- Closes the open side of a plastic cable spout beside a motor, and presses the cable so that a tug doesn't reach its cores.
- Datum: the motor's axis and the spout's rim plane. The spout is 18.4 mm wide, with corners of 2.5 mm radius, and ends 37 mm from the axis. The motor's side is at 21 mm.
- Cable: 4.7 mm jacket, lying on two ribs 27.6 and 30.4 mm from the axis, whose crests are 3.9 mm below the rim.
- Two M2 x 4 screws come through the spout, 29 mm from the axis and 11.6 mm apart, after 1.2 mm of plastic. There's no room for loose nuts.
- The motor's own cable outlet begins 4 mm beyond the rim plane.
- One a gripper, 3,000 a year.

The part has to hold two M2 threads and stay flat against a squeezed cable, so it's metal: 2 mm stainless 304, laser-cut, then drilled and tapped in a jig. Two millimetres give five turns of M2. The screws reach 2.8 mm past the plastic, so their tips stand 0.8 mm out and stay 1.2 mm clear of the motor's cable outlet.

The outline follows the spout: 18.4 mm wide with 2.5 mm corners. It's 15.4 mm long, which fills the space between the motor's side and the spout's end with 0.3 mm free at each.

The pressing face is plain. When it's drawn down to the rim, the 4.7 mm jacket has 3.9 mm left over the ribs. The plate is tumbled so that no edge cuts the jacket.

The model, in build123d:

```python
"""Cable clamp. Shuts the cable spout; two M2 draw it onto the cable.

The origin is midway between the screws, 29 mm from the motor's axis. z = 0 is the face on the spout's rim,
and z runs away from the spout.
"""

from build123d import *

COVER_R = 2.5
SPOUT_W = 18.4
CLAMP_L = 15.4
CLAMP_T = 2
CLAMP_PITCH = 11.6

with BuildPart() as clamp:
    with BuildSketch():
        RectangleRounded(CLAMP_L, SPOUT_W, COVER_R)
    extrude(amount=CLAMP_T)
    with GridLocations(0, CLAMP_PITCH, 1, 2):
        Hole(1)

result = clamp.part
```
